A plastic adjusting knob needs a metal thread, and this part provides it. The plastic is moulded round it, in a boss 18 mm across.

- Stem: M8 x 1 male thread. At the highest setting it reaches from 1 mm below this part's underside to 10 mm above it.
- Backing off to no load raises the knob by 4.6 mm. The thread must still hold safely there.
- Underside: turns on the PTFE face of a thrust washer, 10 mm bore and 20 mm outside, in grease.
- Axial load: up to 2.55 kN from the springs, and 8.2 kN if the knob is forced against its end stop.
- Torque from the plastic: up to 8 N·m, either way. The plastic must not slip or pull off.
- Splashes of water.
- Output: 20,000 a year.

Brass C360 turns and taps quickly, runs well on a greased steel thread and stands splashes.

The insert is 10 mm long, so it uses all the thread it can reach at the highest setting. With the springs slack, 5.4 mm is still engaged. Its 14 mm outside leaves 2 mm of plastic in the boss. After edge breaks of 0.3 mm, the underside bears on the thrust washer between 10 and 13.4 mm, about 62 mm². That makes 41 MPa at 2.55 kN and about 131 MPa at 8.2 kN.

A groove 2 mm wide and 0.75 mm deep at mid-length lets the plastic lock in, so the knob can't pull off. The outside is knurled to carry the torque, though it is drawn as a plain cylinder.

CAD program (CadQuery, mm):

```python
"""Knob insert. Knurled where the plastic grips it, but drawn plain"""

import cadquery as cq

BREAK = 0.3
M8_FINE_D = 8
INSERT_L = 10
INSERT_D = 14
INSERT_GROOVE_D, INSERT_GROOVE = 12.5, 2


def grooved(body, d, z, width):
    """A groove down to diameter d, from z upward."""
    groove = (
        cq.Workplane("XY", origin=(0, 0, z))
        .circle(1.5 * d)
        .circle(d / 2)
        .extrude(width)
    )
    return body.cut(groove)


def ring(outer, inner, height, edge=BREAK):
    return (
        cq.Workplane("XY")
        .circle(outer / 2)
        .circle(inner / 2)
        .extrude(height)
        .edges("%CIRCLE")
        .chamfer(edge)
    )


insert = ring(INSERT_D, M8_FINE_D, INSERT_L)
insert = grooved(insert, INSERT_GROOVE_D, (INSERT_L - INSERT_GROOVE) / 2, INSERT_GROOVE)

result = insert
```
